- Carries two battery packs under a drone's belly.
- Datum: tray centre, y forward.
- Packs: 150 x 356 x 58 mm, 7.1 kg each, centred at x = ±100. They slide in from the front on 3 mm nylon strips stuck to the tray, which lift them over the screws' heads, and are held down by 25 mm straps at y = ±80. Stops on the pads' inner screws, at y = ±186.8, hold them fore and aft; the front ones come off to let a pack out.
- Supports: pads at x = ±100, y = ±212.8, with M4 threads 26 mm fore and aft of each.
- Two M6 posts for a rack below at x = 0, y = ±14. Thin leads pass at x = 0, y = ±170.
- With a pack out, a screwdriver from below must reach belly screws at x = ±133, y = -61 and 91, and x = ±117, y = 15.
- Room: 400 mm wide, 520 mm long.
- 2 g landing, rain, ash.
- 60 a year.

Between pads 426 mm apart, the packs press with 280 N at 2 g and bend the tray with about 17 N m. A flat 2 mm sheet would sag over 20 mm. Folding a 14 mm lip up along each side cuts that to about 1.5 mm, with some 75 MPa in the lips. The ends stay open, so the packs can slide in.

The sheet is 380 mm wide, which leaves 13 mm between pack and lip for the strap. It is 494 mm long, so the outermost screws' centres are 8 mm from its ends. 5052 folds round a 2 mm inside radius without cracking.

Under the packs I cut rows of slots, 11 x 70 mm at 17 mm pitch. They save weight, and are placed so that a screwdriver reaches all six belly screws. Straps pass through 4 x 29 mm slots close to the packs' sides. The lead holes are 25 mm, to take an edging strip.

Laser cutting and two folds need no special tool at 60 a year.

CAD program (FreeCAD, mm):

```python
"""Battery tray."""

import math
import FreeCAD as App
import Part
from FreeCAD import Vector

CLEAR = {3: 3.4, 4: 4.5, 5: 5.5, 6: 6.6, 8: 9}  # clearance holes, ISO 273
HINGE_R = 345
BOLT_ROWS = (-98, -62, -26)
LEG_R = HINGE_R + (BOLT_ROWS[1] + BOLT_ROWS[2]) / 2  # divided by the square root of 2, this gives the pads' y
LEG_XY = LEG_R / math.sqrt(2)
CLAMP_X = 100
TRAY_SCREW_Y = 26
TRAY_HOLE_Y = 170
TRAY_T = 2
TRAY_HALF = 190
TRAY_L = 494
TRAY_LIP = 14
BEND_R = 2
BATTERY = (150, 356, 58)
BATTERY_X = 100
STRAP_T = 1.5
STRAP_SLOT = (4, 29)
BATTERY_STRAPS = (-80, 80)
STAY_POSTS = [(0, -14), (0, 14)]
LEAD_HOLE = 25


def block(x0, x1, y0, y1, z0, z1):
    return Part.makeBox(x1 - x0, y1 - y0, z1 - z0, Vector(x0, y0, z0))


CLAMP_SPOTS = [(x, y) for y in (-LEG_XY, LEG_XY) for x in (-CLAMP_X, CLAMP_X)]
TRAY_SCREWS = [(0, -TRAY_SCREW_Y), (0, TRAY_SCREW_Y)]
TRAY_HOLES = [(0, -TRAY_HOLE_Y), (0, TRAY_HOLE_Y)]


def round_bends(shape, radius):
    """Fillet the two bottom edges that run along y."""
    z = shape.BoundBox.ZMin
    edges = [e for e in shape.Edges if e.BoundBox.YLength > TRAY_L - 1 and e.CenterOfMass.z < z + 1]
    return shape.makeFillet(radius, edges)


def slot(x, y, length, width):
    """Slot along y, centred on (x, y)."""
    r = width / 2
    h = length / 2 - r
    a, b = Vector(x + r, y - h, 0), Vector(x + r, y + h, 0)
    c, d = Vector(x - r, y + h, 0), Vector(x - r, y - h, 0)
    wire = Part.Wire([
        Part.LineSegment(a, b).toShape(),
        Part.Arc(b, Vector(x, y + h + r, 0), c).toShape(),
        Part.LineSegment(c, d).toShape(),
        Part.Arc(d, Vector(x, y - h - r, 0), a).toShape(),
    ])
    return Part.Face(wire).extrude(Vector(0, 0, TRAY_T))


def strap_slot(x, y):
    w, h = STRAP_SLOT
    box = block(x - w / 2, x + w / 2, y - h / 2, y + h / 2, 0, TRAY_T)
    return box.makeFillet(1.5, [e for e in box.Edges if abs(e.CenterOfMass.z - TRAY_T / 2) < 0.01])


def hole(x, y, diameter):
    return Part.makeCylinder(diameter / 2, TRAY_T, Vector(x, y, 0))


def tray_cutouts():
    cutouts = []
    for x, y in [(s * BATTERY_X, y) for s in (-1, 1) for y in (-120, -42, 42, 120)]:  # a driver reaches the six belly screws through these
        cutouts += [slot(x + 17 * i, y, 70, 11) for i in range(-2, 3)]
    cutouts += [strap_slot(s * BATTERY_X + t * (BATTERY[0] + STRAP_T) / 2, y) for s in (-1, 1) for t in (-1, 1) for y in BATTERY_STRAPS]
    cutouts += [hole(x + u, y + v, CLEAR[4]) for x, y in CLAMP_SPOTS for u, v in TRAY_SCREWS]
    cutouts += [hole(x, y, CLEAR[6]) for x, y in STAY_POSTS]
    cutouts += [hole(x, y, LEAD_HOLE) for x, y in TRAY_HOLES]  # the thin leads
    return cutouts


tray = block(-TRAY_HALF, TRAY_HALF, -TRAY_L / 2, TRAY_L / 2, 0, TRAY_LIP)
tray = round_bends(tray, BEND_R + TRAY_T)
room = block(TRAY_T - TRAY_HALF, TRAY_HALF - TRAY_T, -TRAY_L / 2, TRAY_L / 2, TRAY_T, 2 * TRAY_LIP)
room = round_bends(room, BEND_R)
tray = tray.cut(room).cut(tray_cutouts())

result = tray
Part.show(result)
```
